The main camera of an underwater vehicle tilts about a cross axis. It needs a pressure body for 500 m, 50 bar outside.

From the window's outer face:
- Window: acrylic, 86 x 22 mm, with its own O-ring in the rim. A bezel with an M94 x 1.5 thread, reaching back 22 mm, must come right down to its face.
- Behind it: a camera block 44 mm square, 80 mm long, on a bracket from the lid. A 69.8 mm ring on its lens, at 24 to 30 mm, centres it in the bore.
- Lid: anodised aluminium, with a zinc anode on its outside. Its spigot has a 74 mm sealing land and an M72 x 1 thread, and is 16 mm long in all.
- Tilt axis at 122 mm; the weight should lie near it. Everything stays within 145 mm of the axis.
- A saddle of 39 mm radius holds it from 84 to 178 mm, with two steel bands.
- The vehicle is bow-heavy: save mass. Knocks, sea water. 20 a year.

This camera is strapped, handled and knocked, so I take bare 316, which has no coating to lose. It is heavy, and the shape has to win some of that back. In sea water bare 316 can corrode in the crevices under the bands and at the O-rings, and it attacks an aluminium lid. The lid's zinc anode guards both, but only while anode, lid and body are joined metal to metal: the lid's thread, which lies dry behind its O-ring, and the hole for the anode's screw must be kept free of anodising.

The body is 239 mm long and reaches almost equally far to both sides of the tilt axis. It is 94 mm across at the window and steps down to 78 at 80 to 82 mm, just before the saddle. It is turned from hollow bar, bored from each end.

The bore is 70 mm, which leaves the window an 8 mm wide seat. It stays so to 33 mm, for the ring on the lens. Behind that it opens to 86 mm, and under the saddle to 72. These hollows remove 98 cm³, or 0.8 kg. The long wall is then 3 mm: 5 x 39 / 3 = 65 MPa. The thinnest place is the lid's land, 2 mm, with 98 MPa against 205.

The outer thread's relief runs to 23 mm, past the bezel's mouth, so the bezel comes down to the window's face and isn't stopped by the thread's end.

CAD program (OpenSCAD, mm):

```openscad
// Bright body. z runs back from the bezel's front face; the window's outer face is at z = 10.
// The thread's relief runs on past the bezel's mouth, so that the bezel stops on the window.

$fn = 192;

BRIGHT_FRONT = 94;
BRIGHT_D = 78;
BRIGHT_STEP = 90;
BRIGHT_L = 249;
BRIGHT_LIP = 10;
WINDOW_D = 86;
WINDOW_T = 22;
CAMERA_BORE = 70;
CAMERA_LAND = 74;
CAMERA_THREAD = 72;
BRIGHT_HOLLOWS = [[86, 43, 87], [72, 100, 225]];

// The two ends of a chamfer that takes leg off both sides of a corner.
function chamfer(before, corner, after, leg) = [
    for (p = [before, after]) corner + leg * (p - corner) / norm(p - corner)
];

// Corners of the bore that takes the lid's spigot, from its face at z to the end of the thread's run-out.
function mouth(z, way, land, thread) = [
    [land / 2 + 0.4, z],
    [land / 2, z + way],
    [land / 2, z + 7 * way],
    [thread / 2, z + 7 * way],
    [thread / 2, z + 17 * way],
    [thread / 2 - 0.5, z + 17 * way],
    [thread / 2 - 0.5, z + 19 * way]
];

// Corners of a recess in a camera body's bore, from the rear; its ends slope at 45 degrees.
function hollow(bore, start, end) =
    let (ramp = (bore - CAMERA_BORE) / 2) [
        [CAMERA_BORE / 2, end],
        [bore / 2, end - ramp],
        [bore / 2, start + ramp],
        [CAMERA_BORE / 2, start]
    ];

// Corners of a camera body's bore, from the lid's end to the window's seat.
function camera_inside(length, lip, hollows) = [
    each mouth(length, -1, CAMERA_LAND, CAMERA_THREAD),
    [CAMERA_BORE / 2, length - 19],
    for (i = [len(hollows) - 1 : -1 : 0])
        each hollow(hollows[i][0], hollows[i][1], hollows[i][2]),
    [CAMERA_BORE / 2, lip + WINDOW_T],
    [WINDOW_D / 2, lip + WINDOW_T],
    [WINDOW_D / 2, lip + 1],
    [WINDOW_D / 2 + 0.4, lip]
];

r = BRIGHT_FRONT / 2;
lip = BRIGHT_LIP;

front = [
    [r - 1.4, lip],
    [r - 1.1, lip + 0.3],
    [r - 1.1, lip + 3],
    [r, lip + 4],
    [r, lip + 17],
    [r - 1.1, lip + 17],
    [r - 1.1, lip + 23],
    [r, lip + 23]
];

step = [BRIGHT_D / 2, BRIGHT_STEP + 2];

rotate_extrude()
    polygon([
        each front,
        each chamfer([r, lip + 23], [r, BRIGHT_STEP], step, 1),
        step,
        [BRIGHT_D / 2, BRIGHT_L - 0.3],
        [BRIGHT_D / 2 - 0.3, BRIGHT_L],
        each camera_inside(BRIGHT_L, lip, BRIGHT_HOLLOWS)
    ]);
```
